Inside a household robot, three round bodies lie in half-round saddles of 29 mm bore and need closing from above. Two are plastic collars of 28.6 mm that rock through 24° as the wheels rise and fall. The third is a motor with a 29 mm steel ring that must sit still. In each case the saddle is split level with the bore's axis and offers holes for 2.9 mm tapping screws, 20 mm to each side of it. The worst load is a boxed drop: a 170 g wheel unit at about 40 g pulls upward with 67 N. One design should do all three places, 450,000 pieces a year.

One cap can serve both duties with a bore of 29 mm: the collars keep 0.4 mm of play, and the motor's ring has none on paper. But a bore of the ring's own size doesn't squeeze it, and moulding tolerances of about 0.1 mm can leave the motor loose. The designer of the motor's saddle is therefore asked for a pointed crush rib, 0.3 mm high, along the saddle's bottom. The screws flatten it through the cap, and where the tolerances leave 0.1 mm of play, the rib is still squeezed by 0.2 mm. In the cap, such a rib would take 0.3 of the collars' 0.4 mm of play; in the saddle, it lets the cap stay the same in all three places. The rocking collars decide the material. Acetal slides on them without grease.

The cap is an arch 2.2 mm thick and 6.2 mm wide with two flat feet of 2.5 mm, 46.4 mm long in all. At 67 N each foot carries 33.5 N, about 4.4 mm from the screw to the middle of the arch. That gives 147 N mm. Beside the screw's hole 3 mm of width is left, a section of 3.1 mm³, so the stress is 47 MPa, under acetal's strength of about 60 but close enough to need a test.

The feet have plain 3.2 mm clearance holes and round ends, and the cap is symmetrical, so it can't be fitted the wrong way round. The lower mould half simply rises into the arch.

The part in build123d (millimetres):

```python
"""Saddle cap. Closes a wheel's pivot, or clamps the roller motor."""

import math
from build123d import *

DRAFT = 0.6
SIDES = (-1, 1)                                 # toward -x and +x
CLEAR = 3.2
SADDLE_D = 29
CAP_SCREW = 20
ALONG_Y = Plane.XZ                              # sketches in x and z; its own z runs toward -y


def outline(*points):
    """A closed outline. (x, y, r) is a rounded corner; ("via", x, y) bends the line to the next point into an arc."""
    edges, last, via = [], points[0][:2], None
    for point in [*points[1:], points[0]]:
        if point[0] == "via":
            via = point[1:]
        else:
            edges.append(Edge.make_three_point_arc(last, via, point[:2]) if via else Edge.make_line(last, point[:2]))
            last, via = point[:2], None
    face = Face(Wire(edges))
    for x, y, r in (p for p in points if len(p) == 3 and p[0] != "via"):
        face = face.fillet_2d(r, [face.vertices().sort_by_distance((x, y, 0))[0]])
    return face if face.normal_at().Z > 0 else -face


def rect(x0, x1, y0, y1, r=0):
    with BuildSketch() as sketch:
        with Locations(((x0 + x1) / 2, (y0 + y1) / 2)):
            RectangleRounded(abs(x1 - x0), abs(y1 - y0), r) if r else Rectangle(abs(x1 - x0), abs(y1 - y0))
    return sketch.face()


def rects(places, length, width, r=0):
    return [rect(x - length / 2, x + length / 2, y - width / 2, y + width / 2, r) for x, y in places]


def circles(places, d):
    with BuildSketch() as sketch:
        Circle(d / 2)
    return [Pos(*place) * sketch.face() for place in places]


def pad(faces, z0, z1, draft=DRAFT, on=Plane.XY, mode=Mode.ADD):
    """Extrudes outlines from z0, where they have their size, to z1, narrowing by the draft."""
    solids, way = [], Plane(origin=(0, 0, 0), z_dir=(0, 0, z1 - z0))
    for face in (f for item in (faces if isinstance(faces, list) else [faces]) for f in item.faces()):
        solid = Solid.extrude(face, (0, 0, z1 - z0))
        if draft:
            solid = solid.draft([f for f in solid.faces() if abs(f.normal_at().Z) < 0.5], way, draft)
        solids.append(on.location * Pos(0, 0, z0) * solid)
    add(solids, mode=mode)


def keep(faces, z0, z1, draft=DRAFT, on=Plane.XY):
    pad(faces, z0, z1, draft, on, Mode.INTERSECT)


def cut(faces, z0, z1, on=Plane.XY):
    pad(faces, z0, z1, 0, on, Mode.SUBTRACT)


CAP_FOOT = 2.5

r = SADDLE_D / 2
knee = math.sqrt((r + 2.2) ** 2 - CAP_FOOT ** 2)
with BuildPart() as part:
    pad(outline((r, 0), (CAP_SCREW + 3.3, 0), (CAP_SCREW + 3.3, CAP_FOOT), (knee, CAP_FOOT), ("via", 0, r + 2.2), (-knee, CAP_FOOT),
                (-CAP_SCREW - 3.3, CAP_FOOT), (-CAP_SCREW - 3.3, 0), (-r, 0), ("via", 0, r)), -4, 4, 0, ALONG_Y)
    keep(rects([(0, 0)], 2 * CAP_SCREW + 6.4, 6.2, 3), -0.1, r + 3)
    cut(circles([(k * CAP_SCREW, 0) for k in SIDES], CLEAR), -1, CAP_FOOT + 1)

result = part.part
```
